A robot car for schools steers by running its left and right wheels at different speeds, so its tyres scrub sideways in every turn. The axle must sit 33.5 mm above the floor. The rim offers a seat 48.4 mm in diameter and 19.6 mm wide between two lips 51.5 mm across, and the tyre has to go on and come off by hand.

Each wheel carries up to 3.4 N, pushes with up to 2.4 N and takes 2.4 N sideways. The car's body starts 14.5 mm inboard of the wheel's middle. Floors are tile and wood, dry, and mustn't be marked. 4,000 a year.

I mould it in soft TPE, as a hollow shell with 2.2 mm walls that is open towards the rim. The walls thin to 1.5 mm under the tread's cells, and to 1.2 mm where they turn in over the lips' edges to the beads; round the tyre that neck still has about 200 mm² of section, ample for 2.4 N. At 3.4 N it needs no air or foam, and the opening lets it strip off the mould's core.

The beads have a 47.2 mm bore, 1.2 mm under the seat, so they grip it; to pass the lips they stretch by 9 %, which hands can do. They fill the 19.6 mm between the lips, which take the side force.

The tyre is 67 mm across and 25 mm wide, leaving 2 mm to the body. Its crown is part of a ball of 33.5 mm radius, so a hard floor touches it near the middle and it twists more easily in a turn. A plain rib 1.6 mm wide runs round the centre for smooth rolling. On each side are 24 pitches of recessed cells, 0.7 mm deep. Marking of floors is to be tested.

CAD program (CadQuery, mm):

```python
"""Tyre. A hollow shell, whose beads lie between the rim's lips."""

import math
import cadquery as cq

TYRE_D, TYRE_W = 67, 25
RIM_W = 24
LIP_D = 51.5
LIP_T = 2.2
SEAT_D = 48.4
TYRE_STRETCH = 1.2  # by which the beads are smaller than their seat
SHOULDER_R, SHOULDER_SWEEP, TYRE_WALL, BEAD_T = 4, 120, 2.2, 2.2
TREAD_PITCHES, TREAD_DEPTH = 24, 0.7
CHEVRON, CHEVRON_L, CHEVRON_SWEEP = (0.8, 6), 5.6, 3
SHOULDER_CELL, SHOULDER_CELL_L, SHOULDER_CELL_FOOT = (7.3, 11.4), 5.4, 28
SIDES = (-1, 1)
AXIS = (0, 0, 0), (0, 0, 1)


def tyre_section(inset):
    """The tyre's section above the rim's lips, that far under its skin: a ball-shaped crown between two round shoulders."""
    centres = TYRE_D / 2 - SHOULDER_R
    spread = math.asin((TYRE_W / 2 - SHOULDER_R) / centres)
    sweep = math.radians(SHOULDER_SWEEP)

    def shoulder(s, turn):
        r, angle = SHOULDER_R - inset, spread + turn
        return (
            centres * math.cos(spread) + r * math.cos(angle),
            s * (centres * math.sin(spread) + r * math.sin(angle)),
        )

    return (
        cq.Workplane("XZ")
        .moveTo(*shoulder(-1, sweep))
        .threePointArc(shoulder(-1, sweep / 2), shoulder(-1, 0))
        .threePointArc((TYRE_D / 2 - inset, 0), shoulder(1, 0))
        .threePointArc(shoulder(1, sweep / 2), shoulder(1, sweep))
        .close()
    )


seat, lip, bead = (SEAT_D - TYRE_STRETCH) / 2, LIP_D / 2, RIM_W / 2 - LIP_T

# what lies under the tread
carcass = (
    tyre_section(TREAD_DEPTH)
    .revolve(360, (0, 0), (0, 1))
    .union(cq.Workplane().cylinder(TYRE_W, SHOULDER_CELL_FOOT))
)

# one pitch: a chevron cell and a shoulder cell on each side, the sides half a pitch apart
cells = cq.Workplane()
for s in SIDES:
    near, far, half = s * CHEVRON[0], s * CHEVRON[1], CHEVRON_L / 2
    angle = s * 90 / TREAD_PITCHES
    chevron = (
        cq.Workplane("YZ")
        .polyline([(-half, near), (half, near), (half + CHEVRON_SWEEP, far), (CHEVRON_SWEEP - half, far)])
        .close()
        .extrude(TYRE_D)
        .rotate(*AXIS, angle)
    )
    shoulder_cell = (
        cq.Workplane("YZ")
        .center(0, s * sum(SHOULDER_CELL) / 2)
        .rect(SHOULDER_CELL_L, SHOULDER_CELL[1] - SHOULDER_CELL[0])
        .extrude(TYRE_D)
        .rotate(*AXIS, angle + math.degrees(2 * CHEVRON_SWEEP / TYRE_D))
    )
    cells = cells.union(chevron).union(shoulder_cell)
cells = cells.cut(carcass)

beads = (
    cq.Workplane("XZ")
    .polyline([
        (seat, -bead), (SEAT_D / 2, -bead), (lip, -bead - 0.2),
        (lip, bead + 0.2), (SEAT_D / 2, bead), (seat, bead),
    ])
    .close()
    .revolve(360, (0, 0), (0, 1))
)
tyre = (
    tyre_section(0)
    .revolve(360, (0, 0), (0, 1))
    .cut(cq.Workplane().cylinder(TYRE_W, lip))
    .union(beads)
    .cut(tyre_section(TYRE_WALL).revolve(360, (0, 0), (0, 1)))
    .cut(cq.Workplane().cylinder(2 * (bead - BEAD_T), SHOULDER_CELL_FOOT))
)
for i in range(TREAD_PITCHES):
    tyre = tyre.cut(cells.rotate(*AXIS, i * 360 / TREAD_PITCHES))

result = tyre
```
